- Needed: 30,000 a year, for a toy robot's left lower leg. It is the half on the inner side.
- Datum: knee axis on the seam plane; x back, y up the leg, z outward.
- Knee: the thigh ends in a roll of 10.3 mm radius, z = ±7.5, round which the shin bends 60°. On its inner face sits a fixed 7 mm journal, with a 12 mm flange that starts at z = −9.55. A round cover, with a 16.1 mm plug and a 19 mm rim, must close over it at z = −11.6.
- Ankle servo, 23 × 12 × 15 mm, up to 0.25 N m: shaft at y = −42.5, tail up, z = ±7.5. Its back must stay open for a journal screwed on there; the lead leaves at the tail.
- Foot: a bracket cheek turns ±25° about the ankle from z = −8.2, under a 20.6 mm disc. The foot's floor is 13.4 mm below the axis.
- Outer half: screwed on from its own side; no screws in view once the foot is on.
- The robot weighs 590 g and may stand on one leg.

This half is the free side of both joints: at the knee it only guides, and at the ankle it shares the servo's torque with the outer half. ABS with 2 mm walls, moulded and drawn inward, is enough.

The knee ear is 1.6 mm thick with a 7.3 mm bore, which gives the journal 0.15 mm a side and the same under its flange. A 16.2 mm recess takes the cover's plug. Behind the ear, a 21.5 mm round room clears the thigh's roll at every angle.

Round the ankle the shell narrows to 7.8 mm from the seam, 0.4 mm short of the bracket, and a window leaves the servo's back open. A cradle with crush ribs holds the servo without play, and a notch frees its lead.

The screw bosses stand 3.6 mm below the ankle axis, at x = ±9.4, where the foot hides them. Their spigots and one pin near the knee, at (−13.5, −9), line up the halves.

The model, in build123d:

```python
"""Shin inner left."""

import math
from bisect import bisect
from functools import cache
from itertools import accumulate
from build123d import *

SIDES = (1, -1)  # left and right, outer and inner, or front and back
CENTRE = (0, 0)


def oblong(x0, x1, y0, y1, r=0):
    (x0, x1), (y0, y1) = sorted((x0, x1)), sorted((y0, y1))
    return [(x0, y0, r), (x1, y0, r), (x1, y1, r), (x0, y1, r)]


def paired(half):
    """The right half of an outline, from the bottom up, with its mirror image."""
    return half + [(-x, y, r) for x, y, r in reversed(half) if x]


def shifted(corners, x=0, y=0):
    return [(a + x, b + y, r) for a, b, r in corners]


def both(*points):
    """Each point, and its mirror image across x = 0."""
    return [(s * x, y) for x, y in points for s in SIDES]


SHELL_DRAFT, RIB_DRAFT, PIN_DRAFT = 1, 0.7, 0.55
POD_LEAN = 0.04
LEG_WALL = 2.0
FIT = 0.1  # play a side round what lies still
RUN = 0.15  # play a side round what turns
LEAD_IN = 0.3
GRIP = 0.04  # by how much a light press is tight
CRUSH_D = 0.8  # ribs that take a servo's play out of its pocket
PILOT_D = 1.6
CLEAR_D = 2.3
WELL_D = 4.4
BOSS_D, WELL_BOSS_D, WELL_FLOOR, SPIGOT = 4.4, 6.6, 1.5, 0.8
SERVO_W, SERVO_H, SERVO_NOSE, SERVO_TAIL = 12, 15, 5.5, 17.5
SHIN_L = 42.5
ANKLE = (0, -SHIN_L)
LINK_PIN_D = 2.8
WIRE_NOTCH = 1.4
LINK_R = 10.3
LINK_HALF = SERVO_H / 2
EAR_D = 19
EAR_IN = 7.8
EAR_FLOOR = 9.4
EAR_RIM = 11.6
EAR_WALL = 1.4
HORN_HUB = 10
HORN_FLATS = 7
IDLER_D = 7
SHIN_RIM = [(-21.2, -30.8, 1.5), (0, -42, 3), (16, -33.3, 1.5), (15.3, -21, 50), (10.9, -7.1, 1.5), (0, -0.5, 3), (-17.4, 1.5, 2.5), (-20.4, -14, 80)]
SHIN_CROWN = {side: [(-15, -32.6, 1.2), (0, -40.5, 3), (10.4, heel, 1.2), (9.7, -21, 40), (6, -7.6, 1.2), (0, -3.6, 3), (-12, -2, 1.5), (-14.4, -14, 60)]
              for side, heel in ((1, -35), (-1, -32))}
SHIN_HALF, SHIN_FLARE = 12.7, {1: 4, -1: 2.3}
SHIN_LOUVRES, LOUVRE_L, LOUVRE_W, LOUVRE_RAKE = [(-3.2, -16), (-3.4, -20.5), (-3.6, -25)], 8, 1.8, -6
KEEL = shifted(paired([(12.9, -7.7, 4.5), (13.3, 12, 0)]), *ANKLE)  # inside the foot
SHIN_SCREWS = both((9.4, -SHIN_L - 3.6))
SHIN_PIN = (-13.5, -9)
DISC_D = {1: 23, -1: 20.6}


def inset(corners, by):
    """Corners (x, y, radius), counter-clockwise, with every side moved inward."""
    out = []
    for a, b, c in zip(corners[-1:] + corners[:-1], corners, corners[1:] + corners[:1]):
        p, q = Vector(b[0] - a[0], b[1] - a[1]).normalized(), Vector(c[0] - b[0], c[1] - b[1]).normalized()
        move = Vector(-p.Y - q.Y, p.X + q.X) * (by / (1 + p.dot(q)))
        out.append((b[0] + move.X, b[1] + move.Y, b[2] and max(b[2] - by * math.copysign(1, p.cross(q).Z), 0.3)))
    return out


def outline(corners):
    """A closed wire of lines and tangent arcs."""
    turns = []
    for a, b, c in zip(corners[-1:] + corners[:-1], corners, corners[1:] + corners[:1]):
        p, q = Vector(b[0] - a[0], b[1] - a[1]), Vector(c[0] - b[0], c[1] - b[1])
        turns.append((Vector(*b[:2]), p.normalized(), q.normalized(), p.length, b[2] * math.tan(math.radians(p.get_angle(q)) / 2)))
    room = [min(1, 0.97 * t[3] / max(s[4] + t[4], 1e-9)) for s, t in zip(turns[-1:] + turns[:-1], turns)]
    ends, edges = [], []
    for k, (at, p, q, _, tangent) in enumerate(turns):
        reach = tangent * min(room[k], room[(k + 1) % len(room)])
        ends.append((at - p * reach, at + q * reach, p))
    for (a, b, way), following in zip(ends, ends[1:] + ends[:1]):
        edges += ([Edge.make_tangent_arc(a, way, b)] if a != b else []) + [Edge.make_line(b, following[0])]
    return Wire(edges)


def slab(corners, z0, z1, draft=RIB_DRAFT):
    """The outline at z0, which grows by the draft toward z1."""
    if not draft:
        return Solid.extrude(Face(Pos(Z=z0) * outline(corners)), (0, 0, z1 - z0))
    grown = inset(corners, -abs(z1 - z0) * math.tan(math.radians(draft)))
    return Solid.make_loft([Pos(Z=z0) * outline(corners), Pos(Z=z1) * outline(grown)], ruled=True)


def post(at, d, z0, z1, draft=RIB_DRAFT):
    """A round of diameter d at z0, which grows by the draft toward z1."""
    base = Plane((*at, z0), x_dir=(0.6, 0.8, 0), z_dir=(0, 0, z1 - z0))
    if not draft:
        return Solid.make_cylinder(d / 2, abs(z1 - z0), base)
    return Solid.make_cone(d / 2, d / 2 + abs(z1 - z0) * math.tan(math.radians(draft)), abs(z1 - z0), base)


def peg(at, d, tip, root, draft=0):
    """A pin, spigot or journal with a lead-in at its tip."""
    pin = post(at, d, tip, root, draft)
    return pin.chamfer(LEAD_IN, None, [min(pin.edges(), key=lambda e: abs(e.center().Z - tip))])


def flatted(d, across, z0, z1, draft=0):
    """A round with two flats, which face along x."""
    return post(CENTRE, d, z0, z1, draft) & slab(oblong(-across / 2, across / 2, -d, d), z0, z1, draft)


def quarter(full, steps, last=1.0):
    """Points (inward, upward) at even steps along a quarter of a superellipse; full: its two exponents."""
    angles = (math.pi / 2 * (k / 400) ** 2 * (3 - k / 200) for k in range(400))
    fine = [(1 - math.cos(t) ** (2 / full[0]), math.sin(t) ** (2 / full[1])) for t in angles] + [(1, 1)]
    fine = [p for p in fine if p[0] <= last]
    run = [0, *accumulate(math.dist(a, b) for a, b in zip(fine, fine[1:]))]
    spots = [(min(bisect(run, s := run[-1] * k / steps), len(run) - 1), s) for k in range(steps + 1)]
    return [tuple(a + (b - a) * (s - run[i - 1]) / (run[i] - run[i - 1]) for a, b in zip(fine[i - 1], fine[i])) for i, s in spots]


def pod(rim, crown, height, wall=0.0, slope=0.0, full=(2, 4), open_by=0.0):
    """A half shell's body, lofted from its rim on z = 0 to its flat crown at height (negative: below). slope: how the crown rises along y.
    With wall: the room inside it, whose lowest side runs out by open_by."""
    side, sections, lowest = math.copysign(1, height), [], [min(p[1] for p in c) for c in (rim, crown)]
    rim, crown = ([(x, y - open_by * (was[1] == low), r) for (x, y, r), was in zip(inset(c, by), c)]
                  for c, by, low in zip((rim, crown), (wall, 0.35 * wall), lowest))
    for inward, upward in quarter(full, 12, 0.97):
        f = (1 - POD_LEAN) * inward + POD_LEAN * upward
        level = [tuple(a + (b - a) * f for a, b in zip(p, q)) for p, q in zip(rim, crown)]
        sections.append(Pos(Z=side * (abs(height) - wall) * upward) * Rot(X=side * slope * upward) * outline(inset(level, abs(height) * upward * math.tan(math.radians(SHELL_DRAFT)))))
    return Solid.make_loft(sections)


def pilots(points, tip, end):
    mouth = tip + math.copysign(LEAD_IN, end - tip)
    return [hole for p in points for hole in (post(p, PILOT_D, mouth, end, -PIN_DRAFT), post(p, PILOT_D, mouth, tip, 30))]


def well_holes(points, seat, out):
    """Screw wells that open at out: the other boss's tip sits in a counterbore at seat."""
    s = math.copysign(1, out - seat)
    return [hole for p in points for hole in (post(p, WELL_D, seat + s * WELL_FLOOR, out), post(p, CLEAR_D, seat, seat + s * WELL_FLOOR, 0),
                                             post(p, BOSS_D + 2 * FIT, seat, seat - s * 2 * SPIGOT, 0))]


def servo_plan(play=0.0):
    """A servo seen along its shaft; its tail points to +y."""
    x = SERVO_W / 2
    return inset([(-x, -SERVO_NOSE, 3), (x, -SERVO_NOSE, 3), (x, SERVO_TAIL, 1), (-x, SERVO_TAIL, 1)], -play)


def crush_ribs(stations, tip, root):
    """Along both flanks of a servo: clear of it at their tips, and tight at their roots."""
    grow = 2 * abs(root - tip) * math.tan(math.radians(RIB_DRAFT))
    return [post(p, CRUSH_D - grow, tip, root) for p in both(*((SERVO_W / 2 + CRUSH_D / 2 - GRIP, y) for y in stations))]


def lead_notch():
    """Lets a leg servo's lead out through the end of its cradle."""
    return slab(oblong(-WIRE_NOTCH, WIRE_NOTCH, SERVO_TAIL - 1, SERVO_TAIL + 2), 0.4 - LINK_HALF, 0)


def shin_body(side, wall=0.0):
    floor = side * (EAR_IN - wall)
    calf = pod(SHIN_RIM, SHIN_CROWN[side], side * SHIN_HALF, wall, slope=-SHIN_FLARE[side])
    return calf - post(ANKLE, DISC_D[side] + 0.8 + 2 * wall, floor, side * 20, RIB_DRAFT) + slab(inset(KEEL, wall), floor, 0)


def shin_mouth(side):
    """The room in which the knee link turns."""
    return post(CENTRE, 2 * LINK_R + 0.9, side * EAR_IN, 0)


def ankle_pocket(side):
    return slab(shifted(servo_plan(FIT), *ANKLE), side * (LINK_HALF + FIT), 0)


def shin_half(side):
    root = side * 18
    cradle = slab(shifted(oblong(-SERVO_W / 2 - 1.5, SERVO_W / 2 + 1.5, -7, SERVO_TAIL + 1.4, 0.5), *ANKLE), side * 2, root)
    ribs = [cradle, post(CENTRE, EAR_D + 3.6, side * EAR_IN, root), post(SHIN_PIN, 4.8, 0, root), *(post(p, WELL_BOSS_D if side > 0 else BOSS_D, 0, root) for p in SHIN_SCREWS)]
    window = slab(shifted(servo_plan(FIT), *ANKLE), side * 6, side * 9, 0) & post(ANKLE, DISC_D[side] + 0.4, 0, root, 0)
    relief = slab(shifted(oblong(-4.8, 4.8, DISC_D[side] / 2 + 2.7, SERVO_TAIL - 1.2, 0.5), *ANKLE), side * (SHIN_HALF - 1.5), 0)
    bore = flatted(HORN_HUB + FIT, HORN_FLATS + FIT, 7, 10) if side > 0 else post(CENTRE, IDLER_D + 2 * RUN, -7, -10, 0)
    with BuildPart() as half:
        add(shin_body(side))
        add(shin_body(side, LEG_WALL).cut(*ribs), mode=Mode.SUBTRACT)
        add([shin_mouth(side), post(CENTRE, EAR_D + 0.6, side * EAR_RIM, root), ankle_pocket(side), window, relief], mode=Mode.SUBTRACT)
        add([post(CENTRE, EAR_D - 0.1, side * EAR_RIM, side * EAR_IN), *(Pos(ANKLE) * rib for rib in crush_ribs([-1, SERVO_TAIL - 3.2], side * 2, side * (LINK_HALF + FIT)))])
        add([post(CENTRE, EAR_D - 2 * EAR_WALL, side * EAR_FLOOR, root, 0), bore], mode=Mode.SUBTRACT)
        if side > 0:
            add([*well_holes(SHIN_SCREWS, SPIGOT, EAR_IN), post(SHIN_PIN, LINK_PIN_D + FIT, 0, 9, -PIN_DRAFT)], mode=Mode.SUBTRACT)
            face = Pos(Z=SHIN_HALF) * Rot(X=-SHIN_FLARE[side])
            add([face * Pos(p) * Rot(Z=LOUVRE_RAKE) * slab(inset(oblong(-LOUVRE_L / 2, LOUVRE_L / 2, -LOUVRE_W / 2, LOUVRE_W / 2, 0.85), 0.2), -0.6, 1, 20) for p in SHIN_LOUVRES], mode=Mode.SUBTRACT)
        else:
            add([*(peg(p, BOSS_D, SPIGOT, 0) for p in SHIN_SCREWS), peg(SHIN_PIN, LINK_PIN_D - 0.15, 2.8, 0)])
            add([*pilots(SHIN_SCREWS, SPIGOT, LEG_WALL - EAR_IN), Pos(ANKLE) * lead_notch()], mode=Mode.SUBTRACT)
    return half.part


@cache
def make_shin_inner_left():
    return shin_half(-1)


result = make_shin_inner_left()
```
